A micro servo pans a camera inside a dome through a pair of gears. Design the gear on the servo.

Datum: the servo's axis and the underside of its metal horn.
- Horn: two arms, 19 mm from tip to tip and 5 wide, with its top at 3.7 mm. Two M2 threads, 14 mm apart. A screw in the middle, with a 4 mm head, holds it on the spline.
- The servo's collar ends 0.5 mm below the datum, so nothing may reach down there.
- Driven gear: module 0.8, 50 teeth, 20 degrees, in acetal. Its axis is 40 mm away, and its teeth lie between 0 and 3 mm.
- Ratio 1:1, 90 degrees each way, with little play, since it shows in the picture.
- Torque 0.06 N m in use, 0.18 N m at stall.
- Dry air, no lubricant, quiet. 60 a year.

Centres of 40 mm at 1:1 with module 0.8 mean 50 teeth. Acetal runs dry and quietly, and at sixty a year hobbing a turned blank needs no mould.

The rim is 3 mm thick, like its partner. At stall the tooth force is 0.18 / 0.020 = 9 N. The tooth root then sees 9 / (3 x 0.8 x 0.41) = 9 MPa, which acetal bears easily. The teeth are thinned by 0.12 mm: enough for small errors in the centres, and this gear's share of the play is about a third of a degree at the camera.

The horn is taller than the rim, so a 25 mm hub rises to 6.2 mm. A round pocket, 19.2 mm wide and 3.7 deep, centres the horn by its tips, but only along its arms. It can be turned in the same chucking as the blank, which a horn-shaped pocket could not. A 2.5 mm web remains above it, with two 2.2 mm holes for M2 screws into the horn. Across the arms only these screws centre the gear. In the usual 2.4 mm holes it could sit 0.2 mm off. That could add 2 x 0.2 x tan 20 = 0.15 mm of play, or 0.4 degrees at the camera, which is too much here. The close fit for M2, 2.2 mm, halves the error to 0.1 mm, which can still add 0.07 mm of play, or 0.2 degrees. A 4.5 mm centre hole lets the horn's own screw be reached.

The part in CadQuery (millimetres):

```python
"""Servo gear."""

import math
import cadquery as cq

PLAY = 0.1  # at each tip of the horn
GEAR_MODULE = 0.8
GEAR_TEETH = 50
GEAR_T = 3
GEAR_BACKLASH = 0.12
GEAR_HUB_D = 25
GEAR_WEB = 2.5
GEAR_CENTRES = GEAR_MODULE * GEAR_TEETH
HORN_H = 3.7
HORN_L = 19
HORN_PITCH = 14
HORN_KEY_HOLE = 4.5
HORN_HOLES = [side * HORN_PITCH / 2 for side in (-1, 1)]
HORN_SCREW_HOLE = 2.2  # close fit for M2: across the horn's arms only its screws centre the gear


def barrel(d, z0, z1):
    return cq.Workplane("XY", origin=(0, 0, z0)).circle(d / 2).extrude(z1 - z0)


def gear_outline():
    """Involute teeth, 20 degrees, with a tooth on +x."""
    pitch_r = GEAR_CENTRES / 2
    base_r, root_r, tip_r = pitch_r * math.cos(math.radians(20)), pitch_r - 1.25 * GEAR_MODULE, pitch_r + GEAR_MODULE

    def involute(r):
        return math.tan(math.acos(base_r / r)) - math.acos(base_r / r)

    def flank(tooth, side, r):
        half = (math.pi * GEAR_MODULE / 2 - GEAR_BACKLASH) / GEAR_CENTRES + involute(pitch_r) - involute(r)
        angle = 2 * math.pi * tooth / GEAR_TEETH + side * half
        return r * math.cos(angle), r * math.sin(angle)

    outline = cq.Workplane("XY").moveTo(*flank(0, -1, root_r))
    for k in range(GEAR_TEETH):
        if k > 0:
            outline = outline.lineTo(*flank(k, -1, root_r))
        outline = (
            outline.threePointArc(flank(k, -1, pitch_r), flank(k, -1, tip_r))
            .lineTo(*flank(k, 1, tip_r))
            .threePointArc(flank(k, 1, pitch_r), flank(k, 1, root_r))
        )
    return outline.close()


result = (
    gear_outline()
    .extrude(GEAR_T)
    .union(barrel(GEAR_HUB_D, GEAR_T, HORN_H + GEAR_WEB))
    .cut(barrel(HORN_L + 2 * PLAY, 0, HORN_H))  # centres the horn along its arms, by its tips
    .faces(">Z")
    .workplane(origin=(0, 0, 0))
    .hole(HORN_KEY_HOLE)
    .pushPoints([(x, 0) for x in HORN_HOLES])
    .hole(HORN_SCREW_HOLE)
)
```
